- Joins leg and skid of a quadcopter's landing gear; 400 a year.
- Datum: crossing of the two tube axes, which meet at right angles.
- Skid: carbon tube 16 mm outside, runs straight through.
- Leg: carbon tube 25 mm outside, comes from above, leaning 21° from upright, square to the skid. Its end is notched to sit on the skid, and starts 4.3 mm above the skid's axis.
- Load: a hard landing puts 177 N on the skid, up to 175 mm from the leg, or 31 N m. The force is upright and the leg leans, so this is 29 N m in the plane of both tubes and 11 N m of twist about the leg.
- The ground lies 14.5 mm below the skid's axis; the tee must not touch it.
- Wet grass, grit, sun and frost.
- The tubes need not come apart again.

The tubes need not come apart again, so I bond them in with epoxy and save clamps and screws. The tee gives 0.2 mm of glue gap all round: bores of 16.4 and 25.4 mm. Nylon powder prints such bores to about ±0.3 mm, so with a gap of 0.1 mm, or 0.2 mm across, some tubes would not go in. With 0.4 mm across, the tightest bore still leaves 0.1 mm; thickened epoxy fills what the print leaves.

The landing moment sets the lengths. At front and back, above its notch, the leg sits 29.8 mm deep, so 29 N m presses on its bore with up to 6 x 29,000 / (25 x 29.8²) = 7.8 MPa, which PA12 bears. The twist of 11 N m shears the glue round the leg with 2 x 11,000 / (π x 25² x 29.8) = 0.4 MPa, which is little for epoxy. The skid's sleeve is 84 mm long, with 2.3 mm of wall. The leg's sleeve has 3.3 mm.

A web 10 mm thick runs up from the skid's sleeve to the leg's on either side, in the plane of the moment.

The skid's sleeve is 21 mm across and stays 4 mm off the ground. All bores have a small lead-in, so the tubes do not scrape off the glue. Crossed bores with webs print in nylon powder in one piece, and 400 a year do not call for a mould.

CAD program (CadQuery, mm):

```python
"""Skid tee. Leg and skid are bonded into it, and to each other, with epoxy. z runs up the leg, 21 degrees from upright, and y along the skid."""

import math
import cadquery as cq

PLATE = 1.52
PLATE_Z = 20
PLATE_FACE = PLATE_Z + PLATE
SKID_Z = -413
LEG_LEAN = 21
LEG_D = 25
SKID_D = 16
LEG_LENGTH = (-PLATE_FACE - SKID_Z) / math.cos(math.radians(LEG_LEAN))
SOCKET_SEAT = -24
LEG_TUBE = 391
LEG_FOOT = LEG_LENGTH + SOCKET_SEAT - LEG_TUBE
TEE_HALF, TEE_TOP, TEE_WALL, TEE_COLLAR, TEE_WEB, BOND = 42, 38, 2.5, 3.5, 5, 0.2  # the glue gap all round lets the tubes into bores printed 0.3 too small


def mirrored(half):
    """The points of a half outline, followed by their mirror images across its first coordinate's zero."""
    return [*half, *[(-p[0], *p[1:]) for p in half[::-1]]]


skid_sleeve = cq.Workplane("XZ").circle(SKID_D / 2 + TEE_WALL).extrude(TEE_HALF, both=True)
leg_sleeve = cq.Workplane("XY").circle(LEG_D / 2 + TEE_COLLAR).extrude(TEE_TOP)
web = (
    cq.Workplane("YZ")
    .polyline(mirrored([(TEE_HALF - 2, 0), (TEE_HALF - 2, 10), (LEG_D / 2 + 2, TEE_TOP - 2)]))
    .close()
    .extrude(TEE_WEB, both=True)
)
skid_bore = cq.Workplane("XZ").circle(SKID_D / 2 + BOND).extrude(TEE_HALF, both=True)
leg_bore = cq.Workplane("XY", origin=(0, 0, LEG_FOOT)).circle(LEG_D / 2 + BOND).extrude(TEE_TOP - LEG_FOOT)

tee = skid_sleeve.union(leg_sleeve).union(web).cut(skid_bore).cut(leg_bore)

# The lead-in chamfers of the bores
tee = tee.faces(">Z").edges(cq.selectors.RadiusNthSelector(0)).chamfer(0.5)
tee = tee.faces("<Y or >Y").edges(cq.selectors.RadiusNthSelector(0)).chamfer(0.5)

result = tee
```
